Each elbow of the android has a bare metal link on both sides, with the screws of the joint's actuator in full view. Design a round cover that makes this look finished and still lets a fitter undo the joint.

Datum: the elbow axis at the link's outer face. The link is 44 mm wide with a round end about the axis. On the axis it has a 20 mm bore, free to a depth of 3.35 mm. Four M4 cap screws stand on a 32 mm circle, with heads 7 mm across and 4 mm high. The actuator behind the link is 52 mm across, and its hollow shaft has a 10 mm bore.

The cover moves with the link, is brushed by sleeves and hands, and carries nothing. One shape for all sides, please: 160 a year.

The cover is a disc of 54 mm, so from the side it hides both the link's round end and the 52 mm actuator behind it. A spigot of 19.8 mm, 3 mm long, centres it in the link's bore without touching the bottom. A film of glue on the link's face holds it.

Glued on, it must not lock the joint up. Four through holes of 7.6 mm stand over the screws. The heads sink into them, and a key reaches them with the cover in place. The disc is 7 mm thick, so the 4 mm heads lie 3 mm below the surface, where no sleeve catches. The rim is bevelled by 3 mm for the same reason. The centre keeps a 10 mm hole, in line with the hollow shaft.

Eight shallow dimples and four half-round notches in the rim are styling. They would cost milling time, but in sintered PA12 they are free. It is painted dark grey.

CAD program (build123d, mm):

```python
"""Elbow cover."""

import math
from collections import namedtuple
from build123d import *

Size = namedtuple("Size", "d length output circle count thread pilot bore rated peak grams")
A52 = Size(52, 50, 42, 32, 4, 4, 20, 10, 7, 14, 330)
CUT = Mode.SUBTRACT


def rod(start, end, d):
    way = Vector(end) - Vector(start)
    return Solid.make_cylinder(d / 2, way.length, Plane(start, z_dir=way))


def peg(d, z0, z1, x=0, y=0):
    return rod((x, y, z0), (x, y, z1), d)


def circle_of(diameter, count, first=0.5):
    return [(diameter / 2 * math.cos(a), diameter / 2 * math.sin(a)) for a in (math.tau * (k + first) / count for k in range(count))]


def bolts(size):
    return circle_of(size.circle, size.count)


def turned(outline):
    """A body of revolution about z from an outline of (radius, z)."""
    return Solid.revolve(Face(Wire.make_polygon([(r, 0, z) for r, z in outline])), 360, Axis.Z)


def cut(*cutters):
    """Takes bodies, and lists of them, out of the piece in one go."""
    tools = [tool for cutter in cutters for tool in (cutter if isinstance(cutter, list) else [cutter])]
    if tools:
        add(tools, mode=CUT)


ELBOW_COVER_D = 54

r = ELBOW_COVER_D / 2
with BuildPart() as cover:
    add(turned([(5, -3), (A52.pilot / 2 - 0.1, -3), (A52.pilot / 2 - 0.1, 0), (r, 0), (r, 4), (r - 3, 7), (11, 7), (10, 8), (5, 8)]))
    add([peg(7.6, 0, 8, x, y) for x, y in bolts(A52)] + [peg(3, 5.8, 8, x, y) for x, y in circle_of(2 * r - 11, 8)], mode=CUT)
    cut([peg(7, 2, 8, x, y) for x, y in circle_of(2 * r, 4, 0)])

result = cover.part
```
